- Drives the internal ring gear of a pool robot's track wheel from the gear motor.
- Datum: the pinion's inboard face, on the shaft axis; outboard positive.
- Ring gear: acetal, 58 teeth, module 2, 20 degrees, its axis 42 mm away. Its teeth run from the datum outward, and the wheel's web closes it at 22 mm.
- Shaft: 8 mm stainless with a flat, 7 mm across, ending at 14.7 mm. It has an M3 thread in its end; the screw's head is 2.4 mm high.
- A fixed bush lies 0.3 mm inboard of the datum.
- 0.9 N m rated, 1.8 N m peak, 157 rpm, both ways.
- Runs in pool water with fine sand, without grease.
- Yearly need: 60,000, two in each robot.

A centre distance of 42 mm in a 58-tooth ring of module 2 leaves 58 - 42 = 16 teeth. At peak torque the tangential tooth force is 1,800 / 16 = 112 N. Over a face 16 mm wide that bends the tooth with 112 / (16 x 2 x 0.295) = 12 MPa, which glass-filled PBT carries easily. PBT takes up little water, so the teeth keep their size, and it is a different plastic from the ring.

The shaft's flat carries the torque over the full 14.7 mm of bore, with a small lead-in at the inboard end. Peak torque presses the flat's edge with 3 x 1,800 / (14.7 x 2.65²) = 52 MPa. For this the bore has no draft: it is 8.02 mm round and 7.02 mm across the flat from the lead-in to the cap. With 0.6 degrees of draft, bore and flat would fit the shaft at the cap but stand 0.16 mm off it at the mouth. If only 4 mm bear, the pressure is 3 x 1,800 / (4 x 2.65²) = 192 MPa, over the 130 MPa or so that glass-filled PBT stands, and the drive both ways would work the pinion loose. Without draft the pinion clings to the bore's core, so the core is polished lengthwise and an ejector sleeve round it pushes the pinion off. A 2.5 mm cap closes the outboard end and is clamped on the shaft by the M3 screw. With the screw's head the part reaches 19.6 mm, 2.4 mm short of the web.

Behind the teeth a ring-shaped recess leaves a hub, a 3 mm web and a toothed rim. A solid blank would shrink most in the middle and pull the teeth out of shape. The teeth narrow slightly outward for draft.

The part in CadQuery (millimetres):

```python
"""Motor pinion."""

import math
import cadquery as cq


def tan(degrees):
    return math.tan(math.radians(degrees))


def polar(r, degrees):
    return r * math.cos(math.radians(degrees)), r * math.sin(math.radians(degrees))


WALL = 3
DRAFT = 0.6
M3_CLEAR = 3.4
MODULE = 2
PINION_TEETH = 16
BACKLASH = 0.3
GEAR_X, GEAR_W = 133.3, 16
BOX_W = 216
MOTOR_SHAFT = 40
SHAFT_D, SHAFT_FLAT = 8, 7


def peg(d, z0, z1, draft=DRAFT):
    """A round of diameter d at z0 that narrows toward z1."""
    return cq.Workplane("XY", origin=(0, 0, z0)).circle(d / 2).extrude(z1 - z0, taper=draft)


def drawn(outline, z0, z1, draft=DRAFT):
    """outline(grow, z), laid at z0 and drawn up to z1, narrowing by the draft."""
    ends = ((z0, 0), (z1, -abs(z1 - z0) * tan(draft)))
    return cq.Workplane(obj=cq.Solid.makeLoft([outline(grow, z) for z, grow in ends], True))


def gear_outline(teeth, root, tip, fat, z):
    """Involute teeth of 20 degrees, each flank fat thicker than standard; one tooth points along x."""
    pitch = MODULE * teeth / 2
    base = polar(pitch, 20)[0]

    def involute(r):
        return math.tan(math.acos(base / r)) - math.acos(base / r)

    def half(r):
        return math.degrees(math.pi / 2 / teeth + fat / base + involute(pitch) - involute(max(r, base)))

    step = 360 / teeth
    outline = cq.Workplane("XY", origin=(0, 0, z))
    for k in range(teeth):

        def at(r, side):
            return polar(r, k * step + side * half(r))

        start = at(root, -1)
        outline = outline.lineTo(*start) if k else outline.moveTo(*start)
        if root < base:
            outline = outline.lineTo(*at(base, -1))
        outline = (
            outline.threePointArc(at(pitch, -1), at(tip, -1))
            .lineTo(*at(tip, 1))
            .threePointArc(at(pitch, 1), at(max(root, base), 1))
        )
        if root < base:
            outline = outline.lineTo(*at(root, 1))
    return outline.close().val()


def pinion_outline(grow, z):
    pitch = MODULE * PINION_TEETH / 2
    return gear_outline(PINION_TEETH, pitch - 1.25 * MODULE + grow, pitch + MODULE + grow, grow - BACKLASH / 4, z)


def d_bore(z0, z1):
    """The seat on a motor shaft with its flat, led in at z0. It has no draft, so that the flat bears over its whole length."""
    r = SHAFT_D / 2 + 0.01
    flat = (
        cq.Workplane("XY")
        .box(6, 12, z1 - z0 + 1, centered=(False, True, False))
        .translate((SHAFT_FLAT - SHAFT_D + r, 0, z0 - 1))
    )
    return (
        cq.Workplane("XZ")
        .polyline([(0, z0), (r + 0.5, z0), (r, z0 + 0.5), (r, z1), (0, z1)])
        .close()
        .revolve(360, (0, 0, 0), (0, 1, 0))
        .cut(flat)
    )


end = BOX_W / 2 + MOTOR_SHAFT - GEAR_X
result = (
    drawn(pinion_outline, 0, GEAR_W)
    .cut(peg(21.6, WALL, GEAR_W, -1.5))
    .union(peg(SHAFT_D + 5.4, WALL, end + 2.5, 1.5))
    .cut(d_bore(0, end))
    .cut(cq.Workplane("XY").circle(M3_CLEAR / 2).extrude(end + 5))
)
```
